- Gives a flat suspension arm a long bearing on its pivot pin.
- The arm is 9.53 mm thick, with a 26 mm bore and four M4 threads on a 48 mm circle round it. Datum: the arm's inboard face, outboard positive.
- The arm swings between two fixed panels 44.8 mm apart, whose middle is at +1.3 mm.
- Two flanged bronze bushes go in, one from each end: 16 mm outside, 20 mm long including a 2 mm flange of 20 mm diameter. They run on a 12 mm pin.
- Worst load: up to 4.7 kN on a bush, the two in opposite senses, which tips the boss in the arm with 100 N·m.
- Motion: 7° of slow swing.
- Room round the pin on the inboard side of the arm: 58 mm diameter.
- Quantity: 160 a year.

The arm alone offers 9.5 mm of bearing length, too little against 100 N·m of tipping. A turned 6061 boss stretches it to 40.2 mm. With two 2 mm bush flanges the stack is 44.2 mm, which leaves about 0.6 mm of end play between the panels.

The body is 25.96 mm, a close sliding fit in the arm's bore, and passes through to both sides so that its middle lies on that of the gap. A flange 56 mm across and 5 mm thick seats on the inboard face. Tipping about the flange's edge loads the farthest of the four M4 screws with about 100,000 × 52 / 4,288 = 1,200 N, below its preload.

The bore is a plain 16 mm right through, so both bushes share one axis. Each fills 18 mm of it. Spigot, flange face and bore are turned in one chucking, which keeps the pivot square to the arm. Both ends have 0.5 mm lead-ins for pressing.

CAD program (build123d, mm):

```python
"""Pivot boss."""

from math import cos, radians, sin
from build123d import *

SLAB = 9.53
CLEAR = {2.5: 2.7, 3: 3.4, 4: 4.5, 5: 5.5, 6: 6.6}
LEAD = 0.5
OUTER_Y = 149
INNER_Y = 94.5
FORK_Y = (OUTER_Y + INNER_Y) / 2
ARM_Y = 130  # outer face
MOUNT_Y = ARM_Y - SLAB
BOSS_D, BOSS_L, BOSS_FLANGE_D, BOSS_FLANGE_T, BOSS_PCD, BOSS_PLAY = 26, 40.2, 56, 5, 48, 0.04
BUSH = (12, 16, 20, 20, 2)  # ISO 2795 bore, outside, length, flange, its thickness


def circle_of(pcd, angles):
    return [(pcd / 2 * cos(radians(a)), pcd / 2 * sin(radians(a))) for a in angles]


BOSS_HOLES = circle_of(BOSS_PCD, range(0, 360, 90))


def turned(points):
    """A solid of revolution about z, through (diameter, z) points."""
    with BuildPart() as part:
        with BuildSketch(Plane.XZ):
            Polygon(*[(d / 2, z) for d, z in points], align=None)
        revolve(axis=Axis.Z)
    return part.part


BOSS_Z = FORK_Y - BOSS_L / 2 - MOUNT_Y, FORK_Y + BOSS_L / 2 - MOUNT_Y

(a, b), d, bore, t = BOSS_Z, BOSS_D - BOSS_PLAY, BUSH[1], BOSS_FLANGE_T
with BuildPart() as boss:
    add(turned([(bore + 2 * LEAD, a), (d - 2 * LEAD, a), (d, a + LEAD), (d, -t), (BOSS_FLANGE_D, -t), (BOSS_FLANGE_D, 0), (d, 0),
                (d, b - LEAD), (d - 2 * LEAD, b), (bore + 2 * LEAD, b), (bore, b - LEAD), (bore, a + LEAD)]))
    with Locations(*BOSS_HOLES):
        Hole(CLEAR[4] / 2)

result = boss.part
```
